Job: keep water out of the joint between a formed plastic housing and the flat deck of a small survey boat. There are electronics inside, and the joint is opened only for repair.

With the datum at the housing's centre, its flange is 116 mm (X) × 330 mm (Y) with 14 mm corners. The flat underside begins about 43 mm from the centre in X and 158 mm in Y; inside that, the wall curves upward. Four M4 bolts pass through at X ±51, Y ±120. They are tightened until the gap is 2 mm. Neither surface is perfectly flat, since both are vacuum-formed. Spray, sun at the edge, and 20 pieces a year.

Two formed skins with only four bolts can't squeeze a hard rubber evenly, so I choose soft closed-cell EPDM foam. Open cells would soak up the spray and pass it inward even when squeezed, and EPDM stands the sun at the edge. It starts 3 mm thick and closes to 2 mm, a third of its thickness, which takes up unevenness without bowing the flange.

The outline copies the flange: 116 × 330 mm with 14 mm corners. The opening is 84 × 314 mm, so the inner edge lies within about 1 mm of where the flange's flat begins and no material is wasted under the curve. That leaves a band 16 mm wide along the long sides and 8 mm across the ends.

The bolt holes are 4.5 mm and fall in the wide bands. Inside each hole there is still 6.7 mm of unbroken foam, so water at a bolt has a seal to cross before it reaches the inside of the housing. The foam can't stop water that follows a bolt down through the deck, so the bolts need sealant. The shape is flat and is laser-cut from sheet, with no die to pay for at 20 a year.

The model, in CadQuery:

```python
"""Box gasket."""

import cadquery as cq

BOX_R = 14
BOX_FLANGE_L = 116
BOX_FLANGE_W = 330
BOX_GASKET_T = 3
BOX_BOLTS = [(x, y) for x in (-51, 51) for y in (-120, 120)]
CLEAR = {3: 3.4, 4: 4.5, 5: 5.5, 6: 6.6, 8: 9}

opening = (
    cq.Workplane("XY")
    .rect(BOX_FLANGE_L - 32, BOX_FLANGE_W - 16)
    .extrude(BOX_GASKET_T)
    .edges("|Z")
    .fillet(BOX_R + 10)
)

gasket = (
    cq.Workplane("XY")
    .rect(BOX_FLANGE_L, BOX_FLANGE_W)
    .extrude(BOX_GASKET_T)
    .edges("|Z")
    .fillet(BOX_R)
    .cut(opening)
    .faces(">Z")
    .workplane(origin=(0, 0, 0))
    .pushPoints(BOX_BOLTS)
    .hole(CLEAR[4])
)

result = gasket
```
